A micro servo's last gear carries the wheel and turns the position sensor. Heights count from the lower face of the housing's bearing, a 4.92 mm bore 1.8 mm long. A 7-tooth pinion of module 0.4, tip diameter 3.85 mm, 6 mm away, drives it between -4.3 and -0.1 mm at a ratio of 3.14. Another gear on its axis ends at -4.2 mm. The sensor's 1.2 mm shaft ends at -0.6 mm, with a 0.3 mm flat over its last 2.6 mm, and takes 50 N endways. From 2.3 mm up, wheels fit a 20-tooth spline, 4.8 x 3 mm, with an M2 screw that enters 3 mm. Fixed stop edges outside a 6.4 mm circle hang from a roof at 0.85 mm in a 10.1 mm room. They stop a 2.4 mm wide counterpart 97 degrees either side of mid travel, where it and the sensor's flat point away from the pinion. Torque reaches 0.2 N m, a thumb's push 40 N. Quantity: 100,000 a year.

Gear, shaft, spline and stop are one moulding, so 0.2 N m passes through no joint. The 22-tooth wheel carries 0.2 / 0.00455 = 44 N, hence glass-filled nylon and a face of 3.9 mm. At the spline's root, bored 1.7 mm for the screw, the shaft sees only about 13 MPa in torsion.

The socket's floor stands on the sensor's shaft, which takes the thumb's 40 N. Two small crush ribs bite 0.05 mm on the flat: enough to remove lash, yet light to press on.

A nub 2.4 mm wide rises outside the bearing's ring, 0.75 mm past the lower face of the stop edges. It takes 0.2 / 0.0041 = 49 N, backed by the teeth beneath it.

The underside is cored 2 mm deep to keep the hub from sinking. A bridge across the coring holds the gate's dimple and feeds hub and rim.

CAD program (FreeCAD, mm):

```python
"""Output gear. Origin in its underside, 4.1 mm below the lower face of the housing's bearing.

OUTPUT_Z, THRUST_Z, SHAFT_TOP and POT_SHAFT_TOP count from the housing's underside, 25.2 mm below that face.
"""

import FreeCAD as App
import Part
from FreeCAD import Vector
from math import acos, cos, hypot, pi, radians, sin, sqrt, tan

END_PLAY = 0.1  # at each thrust face, 0.3 in a stack of two gears
CLEAR = 0.15  # where pieces must not touch
RIB_R = 0.3
MESHES = [
    (0.2, 5.3, (9, 0.5, 2.35), (44, -0.5, 9.05)),
    (0.25, 6, (9, 0.75, 3), (38, -0.22, 10)),
    (0.35, 6, (8, 0.45, 3.75), (26, -0.3, 9.65)),
    (0.4, 6, (7, 0.45, 3.85), (22, 0.1, 9.75)),  # both shifts are positive, for thick teeth where the load is highest
]
PRESSURE_ANGLE, BACKLASH, TIP_CLEARANCE = 20, 0.02, 0.06  # the backlash comes off each gear
OUTPUT_Z = 21.1
FACE_4 = 3.9
THRUST_Z, THRUST_D = 25.2, 6.4  # the output's bearing in the turret and the collar that runs on it
SLIP_FIT = 0.04
BORE_LEAD = 0.2  # lead-in of the small bores
GATE_R, DIMPLE_D, DIMPLE_H = 2.3, 1.8, 0.5  # each gear's gate tears off in a dimple, clear of the next wheel
SHAFT_D, SPLINE_TEETH, SPLINE_ROOT, SPLINE_L, SHAFT_TOP = 4.8, 20, 4.3, 3, 30.5
FLAT_BITE = 0.05  # of the crush ribs on the potentiometer's flat: a light press, because its shaft takes the push
CORING_IN, CORING_OUT, CORING_H, CORING_BRIDGE = 3.3, 5.6, 2, 2.6
NUB_REACH, NUB_W, NUB_H = 4.9, 2.4, 0.95
POT_SHAFT_D, POT_SHAFT_TOP, POT_FLAT, POT_FLAT_L = 1.2, 24.6, 0.3, 2.6
M2_D = 2
M2_L = 4
M2_PILOT = 1.7
Z_AXIS = Vector(0, 0, 1)


def polar(radius, angle, z=0):
    return Vector(radius * cos(angle), radius * sin(angle), z)


def toothing(module, gear, root_r, first):
    """Involute teeth, radial under the base circle, with fully rounded roots; the first one points to the angle given."""
    teeth, shift, tip_d = gear
    alpha, step = radians(PRESSURE_ANGLE), 2 * pi / teeth
    pitch_r = module * teeth / 2
    base_r = pitch_r * cos(alpha)
    thickness = module * (pi / 2 + 2 * shift * tan(alpha)) - BACKLASH

    def half(radius):
        roll = acos(min(base_r / radius, 1))
        return thickness / (2 * pitch_r) + tan(alpha) - alpha - (tan(roll) - roll)

    # The root's circle touches both flanks at their feet
    gap = step / 2 - half(base_r)
    foot_r = root_r * cos(gap) / (1 - sin(gap))
    if foot_r > base_r:
        round_r = module / 2
        for _ in range(20):
            round_r = base_r * (step / 2 - half(root_r + round_r))
        foot_r = hypot(base_r, sqrt((root_r + round_r) ** 2 - base_r**2) - round_r)
    elif base_r - foot_r < module / 10:
        foot_r = base_r
    start_r = max(foot_r, base_r)
    flank = [start_r + (tip_d / 2 - start_r) * (k / 5) ** 1.5 for k in range(6)]

    def flank_edges(side):
        """One side of a tooth, from its foot to its tip."""
        edges = []
        if foot_r < base_r:
            edges.append(Part.LineSegment(*[polar(r, side * half(r)) for r in (foot_r, base_r)]).toShape())
        curve = Part.BSplineCurve()
        curve.interpolate([polar(r, side * half(r)) for r in flank])
        edges.append(curve.toShape())
        return edges

    tip = Part.Arc(*[polar(tip_d / 2, side * half(tip_d / 2)) for side in (-1, 0, 1)]).toShape()
    root = Part.Arc(polar(foot_r, half(foot_r)), polar(root_r, step / 2), polar(foot_r, step - half(foot_r))).toShape()
    tooth = flank_edges(-1) + [tip] + flank_edges(1)[::-1] + [root]
    edges = [edge.rotated(Vector(), Z_AXIS, first + k * 360 / teeth) for k in range(teeth) for edge in tooth]
    return Part.Face(Part.Wire(edges))


def wheel_teeth(mesh, toward):
    """The wheel of a mesh, with a gap toward its pinion."""
    module, centres, (_, _, pinion_d), wheel = MESHES[mesh]
    return toothing(module, wheel, centres - pinion_d / 2 - TIP_CLEARANCE, toward + 180 / wheel[0])


def spline_outline(z):
    """The 20-tooth horn spline of 9 g servos."""
    step = 2 * pi / SPLINE_TEETH
    tooth = [(SPLINE_ROOT, -0.4), (SHAFT_D, -0.1), (SHAFT_D, 0.1), (SPLINE_ROOT, 0.4)]
    points = [polar(d / 2, (k + part) * step, z) for k in range(SPLINE_TEETH) for d, part in tooth]
    return Part.Face(Part.makePolygon(points + points[:1]))


def dimple_depth(face):
    return min(DIMPLE_H, face / 3)


def gate_dimple(face):
    """The hollow in a wheel's underside that hides the stub of its gate."""
    return Part.makeCone(DIMPLE_D / 2, DIMPLE_D / 2 - BORE_LEAD, dimple_depth(face), Vector(-GATE_R, 0, 0))


top = SHAFT_TOP - OUTPUT_Z
gear = wheel_teeth(3, 180).extrude(Vector(0, 0, FACE_4))
gear = gear.fuse(Part.makeCylinder(THRUST_D / 2, THRUST_Z - END_PLAY - OUTPUT_Z))
gear = gear.fuse(Part.makeCylinder(SHAFT_D / 2, top - SPLINE_L)).removeSplitter()
gear = gear.fuse(spline_outline(top - SPLINE_L).extrude(Vector(0, 0, SPLINE_L))).removeSplitter()

# Lead-in of the spline
corner = Vector(SHAFT_D / 2, 0, top - 0.35)
lead = Part.makePolygon([corner, Vector(SHAFT_D / 2, 0, top), Vector(SHAFT_D / 2 - 0.35, 0, top), corner])
gear = gear.cut(Part.Face(lead).revolve(Vector(), Z_AXIS, 360))

# Stop nub, outside the bearing's ring and buttressed by the teeth that never come into mesh
nub_top = FACE_4 + NUB_H
nub = Part.makeBox(NUB_REACH + 1, NUB_W, nub_top, Vector(0, -NUB_W / 2, 0))
nub = nub.common(Part.makeCylinder(NUB_REACH, nub_top))
nub = nub.cut(Part.makeCylinder(THRUST_D / 2 + CLEAR, nub_top))
gear = gear.fuse(nub).removeSplitter()

# Cored from below; the gate lies in a bridge that feeds hub and rim
coring = Part.makeCylinder(CORING_OUT / 2, CORING_H).cut(Part.makeCylinder(CORING_IN / 2, CORING_H))
coring = coring.cut(Part.makeBox(CORING_OUT, CORING_BRIDGE, CORING_H, Vector(-CORING_OUT, -CORING_BRIDGE / 2, 0)))
gear = gear.cut(coring)
gear = gear.cut(gate_dimple(FACE_4))

# Socket for the potentiometer's shaft: its floor stops on the shaft's end, and two crush ribs on its flat take out the lash
socket_r, socket_h = (POT_SHAFT_D + SLIP_FIT) / 2, POT_SHAFT_TOP - OUTPUT_Z
gear = gear.cut(Part.makeCylinder(socket_r, POT_SHAFT_TOP - POT_FLAT_L - OUTPUT_Z + CLEAR))
socket = Part.makeCylinder(socket_r, socket_h)
flat = Vector(POT_SHAFT_D / 2 - POT_FLAT + SLIP_FIT / 2, -POT_SHAFT_D, 0)
socket = socket.cut(Part.makeBox(POT_SHAFT_D, 2 * POT_SHAFT_D, socket_h, flat))
for side in (-1, 1):
    rib = Vector(POT_SHAFT_D / 2 - POT_FLAT + RIB_R / 2 - FLAT_BITE, side * POT_SHAFT_D / 4, 0)
    socket = socket.cut(Part.makeCylinder(RIB_R / 2, socket_h, rib))
gear = gear.cut(socket)
gear = gear.cut(Part.makeCone(POT_SHAFT_D / 2 + BORE_LEAD, POT_SHAFT_D / 2, BORE_LEAD))

# Pilot hole of the wheel screw
gear = gear.cut(Part.makeCylinder(M2_PILOT / 2, M2_L + 0.5, Vector(0, 0, top - M2_L - 0.5)))
gear = gear.cut(Part.makeCone(M2_PILOT / 2, M2_D / 2, 0.2, Vector(0, 0, top - 0.2)))

result = gear.removeSplitter()
Part.show(result)
```
